On a robot's turning turret, a fixed cable tube comes up through the floor. This part turns with the turret, roofs the end of the tube against dust and drips, and lets the harness out.

Datum: the tube's axis and the turret's upper face, which is left as cast.
- Tube: 55 mm outside, 48 mm inside, standing 6 mm above the face. It must never be touched.
- Turret: a 59 mm opening round the tube, and two M4 threads at x = ±46 mm.
- A wall rises 33 mm from the axis on one side, along x.
- Harness: 24 mm thick, in a bought slit grommet for a 44 mm hole in a 3 mm wall. The grommet's lip is 54 mm across and reaches 3 mm below that wall.
- Tools come from above.
- 400 a year.

The tube stands still while the cap turns round it, so clearance comes first. A 57 mm bore leaves 1 mm all round the tube. It is 11 mm deep, which puts the roof 5 mm above the tube's end. The grommet's lip takes 3 mm of that and still clears by 2 mm.

The roof is 3 mm thick, as the grommet wants, with its 44 mm hole. That makes the cap 14 mm high.

The wall at 33 mm limits the width, so the outline is 62 mm across there and leaves 2 mm. Beside the bore 2.5 mm of metal remains, which is enough for a cover. Only 1.5 mm of it rests on the turret, outside the 59 mm opening, and that face is cast, so the cap is bedded in liquid gasket. Along x it stretches to 108 mm, to put solid ears round the two M4 screws.

6061 flat bar suits this: the outline, two bores and two holes are milled without any mould. It is painted like the turret.

The part in CadQuery (millimetres):

```python
"""Tube cap. It turns with the turret, and roofs the end of the cable tube."""

import cadquery as cq

CLEAR = {3: 3.4, 4: 4.5, 5: 5.5, 6: 6.6, 8: 9, 10: 11, 12: 13.5, 16: 17.5}
CABLE_TUBE_D = 55
TUBE_CAP_R, TUBE_CAP_HIGH, TUBE_CAP_SCREWS = 31, 14, [(-46, 0), (46, 0)]
COVER_THICK = 3
GROMMET_HOLE = 44

result = (
    cq.Workplane("XY")
    .box(2 * TUBE_CAP_SCREWS[1][0] + 16, 2 * TUBE_CAP_R, TUBE_CAP_HIGH, centered=(True, True, False))
    .edges("|Z")
    .fillet(28)
    # tube room and grommet hole
    .faces("<Z")
    .workplane(origin=(0, 0, 0))
    .cboreHole(GROMMET_HOLE, CABLE_TUBE_D + 2, TUBE_CAP_HIGH - COVER_THICK)
    # screw holes
    .faces("<Z")
    .workplane(origin=(0, 0, 0))
    .pushPoints(TUBE_CAP_SCREWS)
    .hole(CLEAR[4])
)
```
